On the front of a slope mower's cutting head stands a hoop of 25 mm tube that bends tall growth forward. The hoop needs a filling that keeps stems and thrown pieces off the machine behind.

Measured from the machine's middle and up from the tube's lower ends, in mm:

- The tube's centre line rises at ±483.5 to 133, slopes in to ±378 at 240, and crosses over the top. Its bends have a 50 mm radius.
- Brackets on the inner sides of both uprights reach 60 high. Stay above them.
- The tube takes the push of the tracks. The filling sees only stems, twigs and stones.
- It sits at the very nose, where weight tips the machine forward, so keep it light.
- Mud must wash out with a hose.
- 200 a year.

Bars would mean dozens of small welds, so the filling is one sheet: 1.5 mm S235, laser cut to the inside line of the hoop and welded to the tube. Its top corners follow the bends at 37.5 mm radius, and its lower edge runs 64 mm up, 4 mm above the brackets.

To save weight I cut 76 upright pointed openings, 19 mm wide and 58 mm high, in three staggered rows. They open about 40% of the sheet and take off 0.7 kg. Stems that lie across them and pieces over 19 mm thick are held back, smaller stones and flat ones on edge can pass, and the height lets mud wash through.

The rows interlock, which leaves slanting ribs 2.7 mm wide between the openings. A solid border at least 15 mm wide along the top and 26 mm along the bottom stiffens the sheet.

The model, in build123d:

```python
"""Push screen, drawn lying flat: x runs across from the machine's middle, and y is the height, called z in the lists below.
The tube's lower ends, from which the brief measures, are at height 312."""

from build123d import *

SIDES = (-1, 1)  # right, left
EDGE_BREAK = 0.3  # brushes break the cut edges of large sheets; small pieces are tumbled instead
RELIEF_BREAK, RELIEF_ARC = 0.2, 6  # they take less off the short arcs at which a bend ends
HEAD_X = 463
END_T = 5
PUSH_D = 25
PUSH_R = 50
PUSH_FOOT_T = 3
SCREEN_T = 1.5
SCREEN_Z = 376
PUSH_X = HEAD_X + END_T + PUSH_FOOT_T + PUSH_D / 2
PUSH_HALF = [(PUSH_X, 312), (PUSH_X, 445), (378, 552)]  # x, z
DIAMOND, DIAMOND_STEP, DIAMOND_ROWS = (19, 58), 33, [(495, 23), (463, 26), (431, 27)]


def beside(start, end, gap):
    """The line that runs gap to the right of start to end."""
    step = Vector(end[1] - start[1], start[0] - end[0]).normalized() * gap
    return (start[0] + step.X, start[1] + step.Y), (end[0] + step.X, end[1] + step.Y)


def crossing(first, second):
    a, b, c, d = (Vector(p) for p in (*first, *second))
    point = a + (b - a) * ((c - a).cross(d - c).Z / (b - a).cross(d - c).Z)
    return point.X, point.Y


def shifted(points, gap):
    """The polyline that runs gap to the right of points."""
    lines = [beside(a, b, gap) for a, b in zip(points, points[1:])]
    return [lines[0][0], *(crossing(a, b) for a, b in zip(lines, lines[1:])), lines[-1][1]]


def rounded(points, radius):
    """A polygon with round corners: one radius for all, or one for each."""
    turning = sum(Vector(a).cross(Vector(b)).Z for a, b in zip(points, [*points[1:], points[0]]))
    corners = list(zip(points, radius if isinstance(radius, list) else [radius] * len(points)))[:: 1 if turning > 0 else -1]
    with BuildSketch() as sketch:
        Polygon(*(p for p, _ in corners), align=None)
        for point, r in corners:
            if r:
                fillet(sketch.vertices().sort_by_distance(point)[0], r)
    return sketch.sketch


def cut_edges(sheet):
    """The edges round both faces of a flat or folded sheet."""
    faces_at = {}
    for face in sheet.faces():
        for edge in face.edges():
            faces_at.setdefault(edge, []).append(face)
    front, *others = sheet.faces().filter_by(GeomType.PLANE).sort_by(SortBy.AREA, reverse=True)
    skin = [front, min((f for f in others if f.normal_at().dot(front.normal_at()) < -0.999), key=lambda f: (f.center() - front.center()).length)]
    for face in skin:  # it runs on round the bends
        for edge in face.edges().filter_by(GeomType.LINE):
            skin += [f for f in faces_at[edge] if f not in skin and f.normal_at(edge @ 0.5).dot(face.normal_at(edge @ 0.5)) > 0.999]
    return [edge for edge, faces in faces_at.items() if len(faces) == 2 and sum(f in skin for f in faces) == 1]


def break_edges(sheet, edge):
    """Chamfers the sheet that is being built, and less where a bend ends in a relief; with no edge it stays as the laser leaves it."""
    if not edge:
        return
    edges = cut_edges(sheet.part)
    arcs = [e for e in edges if e.geom_type == GeomType.CIRCLE and e.length < RELIEF_ARC]
    chamfer([e for e in edges if e not in arcs], edge)
    left = [e for e in sheet.edges().filter_by(GeomType.CIRCLE) if any((e @ 0.5 - arc @ 0.5).length < 1 and e.distance_to(arc @ 0.5) < 1e-4 for arc in arcs)]
    if left:
        chamfer(left, RELIEF_BREAK)


def opening(diameter, thickness, edge):
    """A round hole through a sheet, broken at both mouths."""
    wall, mouth = [(diameter, edge), (diameter, thickness - edge)], diameter + 2 * edge
    return turned([(0, 0), *([(mouth, 0), *wall, (mouth, thickness)] if edge else wall), (0, thickness)])


def perforated(outline, hole, middles, thickness, edge):
    with BuildPart() as sheet:
        extrude(outline, thickness)
        break_edges(sheet, edge)
        with Locations(*middles):
            add(hole, mode=Mode.SUBTRACT, clean=False)
    return sheet.part


def turned(profile):
    """Revolves (diameter, z) points about z."""
    with BuildPart() as piece:
        with BuildSketch(Plane.XZ):
            add(rounded([(d / 2, z) for d, z in profile], 0))
        revolve(axis=Axis.Z)
    return piece.part


PUSH_TUBE = [*((-x, z) for x, z in PUSH_HALF), *PUSH_HALF[::-1]]
edge = EDGE_BREAK

wide, high = DIAMOND
rim = shifted(PUSH_TUBE, PUSH_D / 2)
flank = (wide**2 + high**2) / (2 * wide)  # the diameter of a diamond's two arcs
with BuildPart() as diamond:
    for s, mode in zip(SIDES, (Mode.ADD, Mode.INTERSECT)):
        with Locations(Location((s * (flank - wide) / 2, 0), (0, 0, 90))):
            add(opening(flank, SCREEN_T, edge), mode=mode)
outline = rounded([(rim[0][0], SCREEN_Z), *rim[1:-1], (rim[-1][0], SCREEN_Z)], [0, *[PUSH_R - PUSH_D / 2] * 4, 0])

result = perforated(outline, diamond.part, [((k - (count - 1) / 2) * DIAMOND_STEP, z) for z, count in DIAMOND_ROWS for k in range(count)], SCREEN_T, edge)
```
